This is the pump barrel of a hand dispenser: a 63.1 mm stroke must displace 10 mL. Heights are from the floor of its socket in a PTFE valve block.

The socket is 23 mm across for 2.5 mm, then 29.1 mm. A screwed ring with a 20.8 mm hole presses down at 17 mm with an estimated 250 N. The joint must be tight.

The piston's 14.28 mm sealing lip enters from above and works between 1.7 and 66.3 mm. A loose jacket of 18.4 mm bore surrounds the barrel from 17 to 104 mm. Above it a snap-on collar, 18 mm in the bore with a 17.4 mm lip at its top, must be held down at 110.3 mm against 40 N upward. Moving parts come down to 116 mm.

Pressure is 1.5 bar, 2.5 in misuse. Concentrated acids and 30% peroxide, 15 to 40 °C, no metals. 3,000 a year.

Ten millilitres over 63.1 mm needs 158.4 mm², so the bore is 14.2 mm. PCTFE suits the reagents and is stiffer than PTFE, which helps the bore keep its size. It is turned, with bore, pilot and sealing ridge finished in one chucking to share an axis.

The barrel is 18 mm outside. At 2.5 bar its 1.9 mm wall sees 0.25 x 7.1 / 1.9 = 0.9 MPa.

A ridge 0.5 mm wide on a 16 mm circle has 25 mm², so 250 N presses it into the PTFE at 10 MPa. The 23.1 mm pilot is tight in its socket and seals again. The 29 mm foot starts 2.7 mm up, leaving 0.2 mm below it, so the ridge lands first.

Near the top a 17.4 mm groove takes the collar's lip. Its upper ledge, 16.7 mm², carries 40 N at 2.4 MPa. The bore opens to 15 mm at the top to lead the lip in.

CAD program (CadQuery, mm):

```python
"""Cylinder."""

import cadquery as cq
from math import pi

TIGHT = 0.1
FOOT_Z = 34
BORE = 14.2
PER_ML = 1000 / (pi * BORE**2 / 4)
FOOT_D, FOOT_H, PILOT_D, PILOT_H = 29, 17, 23, 2.7
RIDGE_D = 16
RIDGE_W = 0.5
RIDGE_H = 0.3
CYLINDER_D = 18
COLLAR_H = 6
COLLAR_BORE, COLLAR_BEAD, CYLINDER_HEAD = 17.4, 2.5, 2.5  # the collar snaps in under the cylinder's head
SLEEVE_Z = 55
ONE_ML_Z = 69
STOP_HALF = 8
COLLAR_Z = SLEEVE_Z + ONE_ML_Z + STOP_HALF + PER_ML
CYLINDER_L = COLLAR_Z + COLLAR_H + CYLINDER_HEAD - FOOT_Z
COLLAR_GROOVE = CYLINDER_L - CYLINDER_HEAD - COLLAR_BEAD, CYLINDER_L - CYLINDER_HEAD
CYLINDER_FOOT = [(RIDGE_D + RIDGE_W, 0), (RIDGE_D + RIDGE_W + 2 * RIDGE_H, RIDGE_H), (PILOT_D - 0.5, RIDGE_H), (PILOT_D + TIGHT, RIDGE_H + 0.5),
                 (PILOT_D + TIGHT, PILOT_H), (FOOT_D, PILOT_H), (FOOT_D, FOOT_H)]  # the ridge seals on the block's floor, and the pilot in its socket
CYLINDER_BARREL = [(CYLINDER_D, FOOT_H), (CYLINDER_D, COLLAR_GROOVE[0]), *((COLLAR_BORE, z) for z in COLLAR_GROOVE), (CYLINDER_D, COLLAR_GROOVE[1]),
                   (CYLINDER_D, CYLINDER_L - 1.3), (CYLINDER_D - 1, CYLINDER_L)]
CYLINDER_BORE = [(RIDGE_D - RIDGE_W, 0), (BORE, RIDGE_H), (BORE, CYLINDER_L - 1.5), (BORE + 0.8, CYLINDER_L)]  # with a lead-in for the lip


def spin(points):
    """Revolves a closed contour of (diameter, height) about Z."""
    return cq.Workplane("XZ").polyline([(d / 2, z) for d, z in points]).close().revolve(360, (0, 0), (0, 1))


result = spin(CYLINDER_FOOT + CYLINDER_BARREL + CYLINDER_BORE[::-1])
```
